The conical nose of a pipette controller holds a silicone pipette adapter and an air filter, comes off by hand in about two turns, and is steamed at 121 °C. Measured down its axis from its top face, the body's threaded ring is 33.7 mm across and 7.2 mm long, with a groove 0.7 mm deep at 2.5 mm pitch, and behind it the body is hollowed to 20.3 mm radius; the 28.4 mm filter lies from 9.9 to 14 mm, and the adapter's 15 mm body ends at 59 mm, with fins that widen upwards from 18.7 mm across at 53.5 mm to 27.4 mm at 25 mm. A pipette is pulled out with up to 12 N along the axis, and 30,000 noses are needed a year.

Steam at 121 °C and a thread inside a moulding both point to polypropylene: it stands the heat, and it is flexible enough to be stripped off the core without an unscrewing mould. The ridge is only 0.7 mm high, so stripping stretches it by 0.7 / 16.3 = 4.3%.

The ridge runs for one and a half turns and overlaps the ring by 0.55 mm. It is about 160 mm long and 1.4 mm wide at its root, so a 12 N pull shears it with 0.05 MPa.

Below the collar the bore follows the outer cone, leaving 1.9 mm of wall measured radially. The adapter's fins are 0.2 mm larger per side and wedge in it. At the tip a 14.6 mm hole squeezes the 15 mm adapter body and keeps it central, and the ledge above that hole stops the fins from being pulled through.

The 40 mm collar leaves 0.3 mm to the hollowed body behind it.

The model, in FreeCAD:

```python
"""Nose."""

import math

import FreeCAD as App
import Part
from FreeCAD import Vector

COLLAR_R, COLLAR_H, CONE_R, CONE_TOP, TIP_R, NOSE_L, NOSE_WALL = 20, 10.5, 17, 14.5, 10.2, 59, 1.9
THREAD_D = 34
PITCH = 2.5
THREAD_DEPTH = 0.7
THREAD_TOP = -1.4
ADAPTER_R = 7.5
GUIDE_L = 5.5


def helix(r, z):
    """Half a turn of a right-hand helix that starts at (r, 0, z)."""
    steps = 60
    angles = [math.pi * i / steps for i in range(steps + 1)]
    curve = Part.BSplineCurve()
    curve.interpolate([Vector(r * math.cos(a), r * math.sin(a), z + PITCH * a / (2 * math.pi)) for a in angles])
    return curve


def flank(a, b):
    """The ruled face between two helices."""
    surface = Part.BSplineSurface()
    surface.buildFromPolesMultsKnots([a.getPoles(), b.getPoles()], [2, 2], a.getMultiplicities(), [0, 1], a.getKnots(),
                                     False, False, 1, a.Degree)
    return surface.toShape()


def thread(play, half_turns):
    """The nose's right-hand ridge; with play, the groove that it runs in, whose lower flank bears."""
    root, crest, tip = THREAD_D / 2 + 0.2, THREAD_D / 2 - THREAD_DEPTH - play, 0.15 - 0.75 * play
    section = [(root, -0.83 - play / 5), (root, 0.83 + 1.5 * play), (crest, tip + 1.5 * play), (crest, -tip - play / 5)]
    curves = [helix(r, z) for r, z in section]
    faces = [flank(curves[i - 1], curves[i]) for i in range(4)]
    corners = [Vector(r, 0, z) for r, z in section]
    start = Part.Face(Part.Wire(Part.makePolygon(corners + corners[:1]).Edges))
    end = start.rotated(Vector(0, 0, 0), Vector(0, 0, 1), 180).translated(Vector(0, 0, PITCH / 2))
    half_turn = Part.Solid(Part.Shell(faces + [start, end]))
    return [half_turn.rotated(Vector(0, 0, 0), Vector(0, 0, 1), 180 * k).translated(Vector(0, 0, THREAD_TOP - (k + 1) * PITCH / 2))
            for k in half_turns]


def nose_bore(z):
    return TIP_R - NOSE_WALL + (CONE_R - TIP_R) * (z + NOSE_L) / (NOSE_L - CONE_TOP)


def rounded(before, corner, after, radius):
    """Start, middle and end of the arc that rounds a corner."""
    a, b = (before - corner).normalize(), (after - corner).normalize()
    half = a.getAngle(b) / 2
    reach = radius / math.tan(half)
    middle = corner + (a + b).normalize() * (radius / math.sin(half) - radius)
    return corner + a * reach, middle, corner + b * reach


floor, guide = GUIDE_L - NOSE_L, ADAPTER_R - 0.2
points = [Vector(x, 0, z) for x, z in (
    (THREAD_D / 2 + 0.12, 0), (COLLAR_R, 0), (COLLAR_R - 0.2, -COLLAR_H), (CONE_R, -CONE_TOP), (TIP_R, -NOSE_L), (guide, -NOSE_L), (guide + 0.06, floor - 0.8),
    (guide + 0.5, floor), (nose_bore(floor), floor), (nose_bore(1 - CONE_TOP), 1 - CONE_TOP), (THREAD_D / 2 - 0.12, 0.5 - COLLAR_H))]

# The four outer corners are rounded, the rest of the profile is straight
edges, last = [], points[0]
for i, radius in ((1, 0.6), (2, 1.5), (3, 1), (4, 1.5)):
    start, middle, end = rounded(points[i - 1], points[i], points[i + 1], radius)
    edges += [Part.LineSegment(last, start).toShape(), Part.Arc(start, middle, end).toShape()]
    last = end
edges += Part.makePolygon([last] + points[5:] + [points[0]]).Edges

profile = Part.Face(Part.Wire(edges))
nose = profile.revolve(Vector(0, 0, 0), Vector(0, 0, 1), 360)
nose = nose.multiFuse(thread(0, range(1, 4))).removeSplitter()

result = nose
Part.show(result)
```
